An oil drilling in an aluminium engine part needs its outer end closed for good. The drilling is 4.5 mm across and opens into a 5 mm counterbore, 3 mm deep, with a flat shoulder at the bottom. Nothing may stand out of the counterbore.

Oil behind the plug is at up to 3.4 bar and 130 °C. Air trapped in the drilling must still get out at every start, through an opening of no more than 0.2 mm², so that little oil is lost. The plug goes in with one straight push and is never removed. We need 200,000 a year.

The oil pushes with only 0.34 × 19.6 = 7 N, so a press fit with barbs is enough and no thread is needed. I turn the plug from free-cutting steel 11SMnPb30, complete in one holding.

It is 2.5 mm long and seats on the shoulder, so its outer end lies 0.5 mm below the surface. The body is 4.8 mm across and enters freely. Two barbs stand out to 5.08 mm, 0.08 mm tight in the counterbore. Each has a ramp on the entering side and a square back that bites against the push of the oil.

Air leaves through a 0.4 mm hole, 0.13 mm² in area. A drill that fine should not go deep, so a 1.5 mm hole from the outer end leaves only 1 mm for it to cut.

The part in FreeCAD (millimetres):

```python
"""Oil plug. Pressed down to the shoulder of its seat, it shuts the oil drilling; its fine hole lets the air out of the drilling."""

import FreeCAD as App
import Part
from FreeCAD import Vector

PLUG_HOLE = 5
PLUG_TIGHT = 0.08
PLUG_D, PLUG_L, BARBS, BARB_LAND, BARB_RAMP = 4.8, 2.5, (0.2, 1.4), 0.4, 0.5
BLEED_D, BLEED_L, BLEED_MOUTH = 0.4, 1, 1.5


def plug_outline():
    """(radius, z) along the oil plug from its outer end: each barb has a square back and a ramp that leads in."""
    root, crest = PLUG_D / 2, (PLUG_HOLE + PLUG_TIGHT) / 2
    barb = [(root, 0), (crest, 0), (crest, BARB_LAND), (root, BARB_LAND + BARB_RAMP)]
    return [(root, 0), *((r, -start - z) for start in BARBS for r, z in barb), (root, -PLUG_L)]


points = [Vector(r, 0, z) for r, z in [(0, 0), *plug_outline(), (0, -PLUG_L), (0, 0)]]
plug = Part.Face(Part.makePolygon(points)).revolve(Vector(0, 0, 0), Vector(0, 0, 1), 360)

bleed = Part.makeCylinder(BLEED_D / 2, PLUG_L, Vector(0, 0, -PLUG_L))
mouth = Part.makeCylinder(BLEED_MOUTH / 2, PLUG_L - BLEED_L, Vector(0, 0, BLEED_L - PLUG_L))
plug = plug.cut(bleed).cut(mouth)

result = plug
Part.show(result)
```
